Background: a 2.5 mL glass syringe hangs from a pump's valve by this part, and operators change it by hand. Distances run downward from the sealing washer in the valve's port.

- Port: 1/4-28 UNF, from the washer to a spot face at 5.5. The valve's round outside lies at 6. The joint must seal on the washer, not on the valve's outside.
- Glass barrel: 10.5 mm outside, upper end at 9.55.
- Plastic insert, which keeps liquid off this part: a flange 10.4 mm across and 0.8 thick lies on the glass, and a 3.04 mm stem runs up to the washer. It is pressed in.
- Loads, with the plunger's drag: up to 97 N upward against a shut line; about 40 N downward when filling.
- The pump's front leaves 35 mm ahead of the panel; the syringe's axis is 18 ahead.
- 800 a year.

Fingers tighten this part and it must pull up on the washer alone. The grip therefore stops 7.25 mm below the washer, 1.25 mm short of the valve.

Stainless 303 is turned from bar and passivated. The 1/4-28 thread is 4.2 mm long, above a 4.8 mm relief. With the 3 mm bore inside, 11 mm² of steel remains there, and 40 N gives under 4 MPa.

The socket is 10.6 mm wide, so the glue has 0.1 mm on the diameter round the glass, and 5 mm deep. The insert's flange lies against its floor and the glass against the flange. The insert's stem is a 0.04 mm press in the bore and lines it right up to the washer.

The grip is 12.6 mm across and 6.5 mm high. Its 24 flutes are plunged with a 2 mm cutter, only 0.3 mm deep, because the wall round the socket is 1 mm.

The part in build123d (millimetres):

```python
"""Syringe cap.

z = 0 is its lower end and z points up; its upper end, at z = CAP_L = 13.75, meets the port's washer.
VALVE_Z, BARREL_TOP and CAP_Z are heights in the pump, of the valve's axis, the glass's upper end and this part's lower end.
"""

from build123d import *

LEAD = 0.3  # lead-in chamfer of bores and spigots
VALVE_Z = 215
VALVE_D = 28.5
PORT_D = 6.35
PORT_DEPTH = 7.5
PORT_WASHER_T = 1.5
PORT_FLOOR = VALVE_D / 2 - PORT_DEPTH
PORT_SEAT = PORT_FLOOR + PORT_WASHER_T
BARREL_D = 10.5
BARREL_TOP = 197.2
BOND = 0.1
CAP_D, CAP_Z, CAP_H, CAP_NECK_D, CAP_NECK_L, CAP_THREAD_L = 12.6, 193, 6.5, 4.8, 1.8, 4.2
CAP_FLUTES, FLUTE_D, FLUTE_DEPTH = 24, 2, 0.3
FLUTE_CIRCLE_R = (CAP_D + FLUTE_D) / 2 - FLUTE_DEPTH
CAP_L = VALVE_Z - PORT_SEAT - CAP_Z
INSERT_FLANGE_T = 0.8
INSERT_STEM_D = 3
DOWN = (Align.CENTER, Align.CENTER, Align.MAX)


def drill(points, out, d, depth, lead=0.0, point=False):
    """Holes from points on a face whose normal is out; flat bottomed unless they end in the drill's point."""
    with Locations(*[Plane(p, z_dir=out) for p in points]):
        Cylinder(d / 2, depth, align=DOWN, mode=Mode.SUBTRACT)
        if lead:
            Cone(d / 2, d / 2 + lead, lead, align=DOWN, mode=Mode.SUBTRACT)
        if point:
            with Locations((0, 0, -depth)):
                Cone(0, d / 2, 0.3 * d, align=DOWN, mode=Mode.SUBTRACT)


def turned(profile, mode=Mode.ADD):
    """Revolves (diameter, z) points about Z."""
    with BuildSketch(Plane.XZ, mode=Mode.PRIVATE) as section:
        Polygon(*[(d / 2, z) for d, z in profile], align=None)
    revolve(section.sketch, Axis.Z, mode=mode)


CAP_SOCKET = BARREL_TOP + INSERT_FLANGE_T - CAP_Z
CAP_THREAD_FROM = CAP_H + CAP_NECK_L
CAP_THREAD_TO = CAP_THREAD_FROM + CAP_THREAD_L
CAP_PROFILE = [(0, 0), (CAP_D - 1, 0), (CAP_D, 0.5), (CAP_D, CAP_H - 0.5), (CAP_D - 1, CAP_H), (CAP_NECK_D, CAP_H), (CAP_NECK_D, CAP_THREAD_FROM), (PORT_D, CAP_THREAD_FROM),
               (PORT_D, CAP_THREAD_TO - 0.6), (5.15, CAP_THREAD_TO), (5.15, CAP_L), (0, CAP_L)]

with BuildPart() as part:
    turned(CAP_PROFILE)
    drill([(0, 0, 0)], (0, 0, -1), BARREL_D + BOND, CAP_SOCKET, LEAD)
    drill([(0, 0, 0)], (0, 0, -1), INSERT_STEM_D, CAP_L)
    with BuildSketch():  # finger grip
        with PolarLocations(FLUTE_CIRCLE_R, CAP_FLUTES):
            Circle(FLUTE_D / 2)
    extrude(amount=CAP_H, mode=Mode.SUBTRACT)

result = part.part
```
